A fixed tube on each side of a gearbox carries the swinging leg of a drive wheel, and the wheel's drive shaft runs through it. Positions are measured outward from the gearbox's face.
- It is held in a steel plate 8 mm thick, bore 48.2 mm, which lies on that face.
- The leg's sleeve swings on it in two bushes of 50 mm bore, at 20 to 45 and 145 to 170 mm. A fixed M8 screw in the sleeve, at 123 mm, reaches in to a radius of 22 mm and must hold the sleeve endways.
- Inside, a 20 x 37 x 9 mm ball bearing sits at 43 to 52 mm. A 29 mm coupling turns beyond 123 mm; its 6 mm cross pin, at 140 mm, goes in last.
- Loads: 1.85 kN upward at the wheel, 583 mm out, and 7 kN level at 78 mm.
- Mud. 600 a year.

Everything here is round and on one axis, so it is turned from S235, which also welds well into the plate. A 48 mm spigot, 8 mm long, enters the plate's bore.

The outside is 49.94 mm, a running fit in the bushes, and stays unpainted there. The bore is 38 mm up to the bearing, whose seat is 36.98 mm for a press fit, and 32 mm beyond. That leaves a shoulder for the bearing and 1.5 mm round the coupling.

The wheel bends the tube most at the plate: 1.85 kN x 575 mm = 1,060 N m, with 490 N m across it from the level load. On 50/38 mm that is about 145 MPa.

The screw runs in a groove 8.4 mm wide and 43 mm across, which lets the sleeve swing but not slide. Only 5.5 mm of wall is left under it, but it lies near the outer bush, where bending is low. An 8 mm cross hole at 140 mm lets the pin in.

The model, in build123d:

```python
"""Axle housing."""

from functools import cache
from build123d import *

X = (1, 0, 0)
EDGE = 0.5  # lead-in chamfer of turned pieces
SEAT_GRIP = 0.02  # a bearing's seat is bored so much under its ring, N7
SLEEVE_X = (112, 262)
HOUSING_D = 50
KEEPER_X = 215
BOX_BOSS = 92
FLANGE_T = 8
OUTER_BEARING_X = 135
SLEEVE_PIN_X = 232


def outline(*corners):
    """A polygon; a third number rounds that corner."""
    with BuildSketch() as sketch:
        with BuildLine():
            Polyline(*[c[:2] for c in corners], close=True)
        make_face()
        for x, y, r in [c for c in corners if len(c) == 3]:
            fillet(sketch.vertices().sort_by_distance((x, y, 0))[0], r)
    return sketch.sketch


def drilled(part, *holes):
    """holes: (d, point, axis) right through, or (d, point, way in, depth)."""
    with BuildPart() as piece:
        add(part)
        for d, depth in dict.fromkeys((hole[0], hole[3:]) for hole in holes):
            with Locations([Plane(hole[1], z_dir=hole[2]) for hole in holes if (hole[0], hole[3:]) == (d, depth)]):
                Cylinder(d / 2, *depth or [3000], align=(Align.CENTER, Align.CENTER, Align.MIN if depth else Align.CENTER), mode=Mode.SUBTRACT)
    return piece.part


def stepped(steps, edge, inside):
    """Corners (r, z) of steps (diameter, z where it ends) that start at z = 0, with the outer corners and the mouths chamfered."""
    corners, start, beyond = [], 0, 0 if not inside else 1e3
    for k, (d, end) in enumerate(steps):
        sizes = [steps[i][0] if 0 <= i < len(steps) else beyond for i in (k - 1, k + 1)]
        first, last = [edge if d and (n == beyond if inside else d - n > 4 * edge) and end - start > 4 * edge else 0 for n in sizes]
        way = 1 if inside else -1
        corners += [(d / 2 + way * first, start)] + [(d / 2, start + first)] * bool(first) + [(d / 2, end - last)] * bool(last) + [(d / 2 + way * last, end)]
        start = end
    return corners


def revolved(*corners):
    """A body of revolution about z, from the corners (r, z) of its half section."""
    section = Plane.XZ * outline(*corners)
    with BuildPart() as piece:
        revolve(section, Axis.Z)
    return piece.part


def turned(outside, inside=0, edge=EDGE):
    """A turned piece along z: steps (diameter, z where it ends) outside, and inside either such steps or one bore."""
    inside = inside if isinstance(inside, list) else [(inside, outside[-1][1])]
    return revolved(*stepped(outside, edge, False), *stepped(inside, edge, True)[::-1])


@cache
def make_axle_housing():
    """The pivot sleeve turns on it, the keeper bolt runs in its groove, and it holds the half shaft's second bearing. The drive sleeve's pin goes in through its cross hole."""
    groove, length, start = KEEPER_X - BOX_BOSS, SLEEVE_X[1] - BOX_BOSS - 0.3, OUTER_BEARING_X - BOX_BOSS
    _, ring, width = BEARINGS["6904"]
    housing = turned([(48, FLANGE_T), (HOUSING_D - 0.06, groove - 4.2), (43, groove + 4.2), (HOUSING_D - 0.06, length)], [(ring + 1, start), (ring - SEAT_GRIP, start + width), (32, length)])
    return drilled(housing, (8, (0, 0, SLEEVE_PIN_X - BOX_BOSS), X))


BEARINGS = {"6201": (12, 32, 10), "6202": (15, 35, 11), "6203": (17, 40, 12), "6204": (20, 47, 14), "6205": (25, 52, 15), "6904": (20, 37, 9), "3200": (10, 30, 14), "3201": (12, 32, 16)}

result = make_axle_housing()
```
